- Holds the power switch in the rear skirt of an indoor robot, to the left of centre.
- Datum: floor under the drive axle's middle; x to the right, y forward, z up.
- It fills an arched opening in the body, centred on x −85: 34 wide, round top at z 67, a little wider toward the floor. The opening widens inward, and the piece goes in from inside.
- The outer skin lies at about y −211 on the switch's axis and curves forward to the left.
- Switch: 16 mm threaded body, 18 mm head 2 mm high, nut 18 across flats; axis along y at x −85, z 50.
- Body bosses for 2.9 mm screws, at z 48: faces at (−60, −201) and (−110, −184), driven from inside.
- A thumb pushes the switch forward with 50 N.
- The lower edge stays 20 mm or more off the floor.
- 2,000 a year.

A thumb's push has to go into two bosses behind a curved skin. Moulded ABS can follow that skin, form a seat square to the switch, and reach both bosses in one piece.

The outline is the opening less 0.3 mm all round, with 2.5 mm walls except over the well. The switch sits at the bottom of a 26 mm round well whose floor is at y −202. That is 9 mm under the skin on the axis, so the button stays behind the surface and is not pressed by something brushing past. The well also leaves 4 mm round the switch's head. Its floor is 2 mm thick with a 16.2 mm hole, and the nut clamps it from inside. Between the well and the round top of the outline the ABS is solid and about 4 mm thick, so it cools more slowly there and may show sink marks. Widening the well to 28.5 mm before the mould is cut would bring that wall to about 2.5 mm.

Two ears, 15 mm square, lie on the bosses at their different depths, and the back edge steps to suit. The bosses are 25 mm to either side of the switch, so each screw takes half of the push, 25 N.

The model, in FreeCAD:

```python
"""Switch insert."""

import FreeCAD as App
import Part
from FreeCAD import Vector
from math import asin, cos, degrees, dist, hypot, radians, sin, tan

REAR = -1
BODY = [  # height, half width, depth behind the seam, depth before it, fullness behind, fullness before (2 is an ellipse)
    (16, 197, 213, 189, 2.1, 2.5),
    (55, 209, 227, 187, 2.2, 2.4),
    (95, 213, 209, 151, 2.3, 2.5),
    (140, 210, 168, 123, 2.3, 2.5),
    (200, 194, 126, 98, 2.4, 2.5),
    (280, 164, 99, 76, 2.4, 2.6),
    (370, 130, 81, 56, 2.4, 2.8),
    (460, 100, 66, 44, 2.3, 3.2),
    (550, 77, 54, 41, 2.2, 3.7),
    (630, 66, 48, 41, 2.2, 4.2),
    (700, 67, 47, 41, 2.2, 4.5),
    (760, 82, 57, 40, 2.2, 4.7),
    (815, 107, 82, 37, 2.2, 4.9),
    (865, 132, 109, 35, 2.2, 5),
    (915, 147, 122, 34, 2.2, 5),
    (960, 148, 114, 34, 2.2, 5),
    (1000, 135, 91, 33, 2.2, 5),
    (1030, 108, 67, 31, 2.2, 5),
    (1058, 62, 40, 26, 2.2, 5),
]
COVER_WALL = 2.5  # covers, cap and inserts
DRAFT = 1.5
SEAM_GAP = 0.5
HEAD_TILT = 11.5
NECK_Z, NECK_BLEND = 765, 90  # the seam turns back into the head's lean here
JOINT_GAP = 0.3  # round covers and inserts
INSERT_X, INSERT_WIDE, INSERT_TOP, INSERT_BOTTOM = 85, 34, 67, 22.5
INSERT_EARS, INSERT_EAR_Z, INSERT_EAR = [(60, -201), (110, -184)], 48, (15, 15)  # x, and y of the seat
WELL_D, WELL_Z, WELL_Y, WELL_FLOOR = 26, 50, -202, 2
SWITCH_HOLE = 16.2
SMALL_CLEAR = 3.3


def spline(points, parameters):
    curve = Part.BSplineCurve()
    curve.interpolate(Points=points, Parameters=[float(p) for p in parameters])
    return curve


def through(rows):
    """The smooth curve through rows of (z, a, b, c), as a function of z."""
    curve = spline([Vector(*row[1:]) for row in rows], [row[0] for row in rows])
    return lambda z: tuple(curve.value(z))


body_sizes = through([row[:4] for row in BODY])
body_fullness = through([(row[0], *row[4:], row[0]) for row in BODY])


def seam(z):
    """y of the seam between the shells: upright through base and struts, then leaning back with the head."""
    rise = z - NECK_Z
    return -tan(radians(HEAD_TILT)) * (rise if rise > NECK_BLEND else max(rise + NECK_BLEND, 0) ** 2 / (4 * NECK_BLEND))


def oval(angle, fullness):
    """A point of the unit oval of that fullness."""
    c, s = cos(radians(angle)), sin(radians(angle))
    reach = (abs(c) ** fullness + abs(s) ** fullness) ** (-1 / fullness)
    return c * reach, s * reach


def skin(z, angle, side, under=0):
    """The point at height z on the rear or front skin, or that far under it; angle runs from 0 at +x to 180."""
    if under:
        start = z
        for _ in range(4):
            at = skin(start, angle, side)
            outward = (skin(start, angle + 0.01, side) - at).cross(skin(start + 0.01, angle, side) - at)
            outward.normalize()
            outward = outward * side
            start = z + under * outward.z
        at = at - outward * under
        return Vector(at.x, at.y, z)
    half, *depths = body_sizes(z)
    c, s = oval(angle, body_fullness(z)[side > 0])
    lean = tan(radians(DRAFT)) * hypot(1, body_sizes(z + 1)[0] - half) * depths[side > 0] * s * (1 - s)
    return Vector((half - lean) * c, seam(z) + side * depths[side > 0] * s, z)


def section(z, side, under, start):
    """Half of the body at height z. The curve starts that far from the seam."""
    first = degrees(asin(start / body_sizes(z)[1 + (side > 0)]))
    angles = [first + (180 - 2 * first) * (k / 20 - 0.06 * sin(radians(18 * k))) for k in range(21)]
    points = [skin(z, angle, side, under) for angle in angles]
    return Part.Wire([spline(points, range(21)).toShape(), Part.LineSegment(points[-1], points[0]).toShape()])


def half_body(side, under=0, start=SEAM_GAP / 2, low=BODY[0][0], high=BODY[-1][0] - 2):
    """One half of the body as a solid, lofted through sections that lie evenly along its flank."""
    heights = [low + (high - low) * k / 400 for k in range(401)]
    flank = [(z, *body_sizes(z)[:2]) for z in heights]
    run = [0]
    for a, b in zip(flank, flank[1:]):
        run.append(run[-1] + dist(a, b))
    count = max(round(run[-1] / 26), 8)
    levels = [min(zip(run, heights), key=lambda r: abs(r[0] - run[-1] * k / count))[1] for k in range(count + 1)]
    return Part.makeLoft([section(z, side, under, start) for z in levels], True, False, False, 8)


def tapered(outline, start, end, draft=DRAFT):
    """A drafted prism: outline(grow, level) gives its wire, which grows toward the end."""
    return Part.makeLoft([outline(0, start), outline(abs(end - start) * tan(radians(draft)), end)], True, True)


def pin(x, z, d, start, end, draft=0.7):
    """A round boss or hole along y, of diameter d at start, growing toward the end."""
    wires = []
    for k in range(3):
        centre = Vector(x, start + (end - start) * k / 2, z)
        circle = Part.makeCircle(d / 2 + abs(centre.y - start) * tan(radians(draft)), centre, Vector(0, 1, 0))
        circle.rotate(centre, Vector(0, 1, 0), -90)
        wires.append(Part.Wire([circle]))
    return Part.makeLoft(wires, True, False, False, 8)


def insert_outline(x, grow, y):
    """The arched outline of a rear insert in the plane y."""
    r, top = INSERT_WIDE / 2 + grow, INSERT_TOP - INSERT_WIDE / 2
    corners = [Vector(x - r, y, top), Vector(x - r - 2, y, 0), Vector(x + r + 2, y, 0), Vector(x + r, y, top)]
    arch = Part.Arc(corners[-1], Vector(x, y, top + r), corners[0]).toShape()
    return Part.Wire([arch, *(Part.LineSegment(a, b).toShape() for a, b in zip(corners, corners[1:]))])


def insert_prism(side, under):
    """The opening for a rear insert, or that far inside it. It widens inward, since the insert goes in from there."""
    return tapered(lambda grow, y: insert_outline(side * INSERT_X, grow - under, y), -226, -176, 1)


def insert_back(side):
    """All that lies behind an insert's back edge, which steps from ear to ear."""
    (inner, near), (outer, far) = ((x, y + COVER_WALL) for x, y in INSERT_EARS)
    corners = [(0, near), (inner + 16, near), (outer - 14, far), (200, far), (200, -100), (0, -100), (0, near)]
    return Part.Face(Part.makePolygon([Vector(side * x, y, -50) for x, y in corners])).extrude(Vector(0, 0, 200))


def insert_forms(side, hole):
    """Outer body, room, and the openings that the mould's cavity forms."""
    x = side * INSERT_X
    above = Part.makeBox(600, 600, 300, Vector(-300, WELL_Y - 300, INSERT_BOTTOM))
    above.rotate(Vector(0, WELL_Y, INSERT_BOTTOM), Vector(1, 0, 0), -1)
    outside = insert_prism(side, JOINT_GAP).common(half_body(REAR, high=110)).common(above)
    wide, high = INSERT_EAR
    for ear, y in INSERT_EARS:
        middle = side * (ear + (3 if ear < INSERT_X else -3))
        plate = Part.makeBox(wide, COVER_WALL + 1, high, Vector(middle - wide / 2, y, INSERT_EAR_Z - high / 2))
        plate = plate.makeFillet(2, [e for e in plate.Edges if e.BoundBox.YLength > 1])
        outside = outside.fuse(plate)
    outside = outside.removeSplitter().cut(insert_back(side))

    room = insert_prism(side, JOINT_GAP + COVER_WALL).common(half_body(REAR, COVER_WALL, 1, high=110))
    room = room.cut(pin(x, WELL_Z, WELL_D + 5, WELL_Y + WELL_FLOOR, -230, 1))

    bore = lambda x, z, d, y: Part.makeCylinder(d / 2, 4, Vector(x, y - 1, z), Vector(0, 1, 0))
    well = pin(x, WELL_Z, WELL_D, WELL_Y, -225, 1).fuse(bore(x, WELL_Z, hole, WELL_Y))
    return outside, room, [well, *(bore(side * ear, INSERT_EAR_Z, SMALL_CLEAR, y) for ear, y in INSERT_EARS)]


side = -1
hole = SWITCH_HOLE

outside, room, openings = insert_forms(side, hole)
switch_insert = outside.cut(room)
for opening in openings:
    switch_insert = switch_insert.cut(opening)

result = switch_insert.removeSplitter()
Part.show(result)
```
